The lid of a plasma source is a 6061 aluminium disc cooled by water in an open groove in its top: 16 mm wide, on a radius of 126 mm, running 330° round. The part wanted closes that groove for good, against 4 bar. All positions are from the lid's axis. Water enters and leaves through two G1/8 fittings with 7 mm of thread, at 126 mm radius, 30° apart, over the groove's two ends. Fan posts stand inside a radius of 82 mm, and screw heads begin at 158 mm. The lid is hard anodised afterwards. We build 30 a year.

A gasket and a ring of screws would crowd the lid and could leak next to high voltage, so this ring is welded on. That asks for the lid's own alloy, 6061, and a plain flat shape that a laser can cut.

The ring is 28 mm wide, 224 mm inside and 280 mm outside. It overlaps the groove by 6 mm on each side, enough to seat it and keep the weld away from the water's edge. It stays clear of the posts and screw heads. If water creeps under the whole ring, 4 bar lifts it with 8.9 kN, which the 1,580 mm of inner and outer weld share at under 6 N/mm.

Bending over a 16 mm span is slight. The thickness, 8 mm, comes from the fittings, whose 7 mm of thread should be fully held. Both ports are tapped right through before welding.

The part in OpenSCAD (millimetres):

```openscad
// Water cover.

$fn = 360;

G18 = 9.73;
LID_WAY_R = 126;
WATER_COVER_W = 28;
WATER_COVER_T = 8;
WATER_PORT_ANGLES = [140, 170];
eps = 0.01;

// Holes that go in against z; a tapped hole has its thread's major diameter.
module drill(d, depth) {
    translate([0, 0, -depth - eps])
        cylinder(d = d, h = depth + 2 * eps, $fn = 96);
}

module cover_ports() {
    for (angle = WATER_PORT_ANGLES)
        translate([LID_WAY_R * cos(angle), LID_WAY_R * sin(angle), WATER_COVER_T])
            children();
}

difference() {
    cylinder(d = 2 * LID_WAY_R + WATER_COVER_W, h = WATER_COVER_T);
    translate([0, 0, -eps])
        cylinder(r = LID_WAY_R - WATER_COVER_W / 2, h = WATER_COVER_T + 2 * eps);
    cover_ports() drill(G18, WATER_COVER_T);
}
```
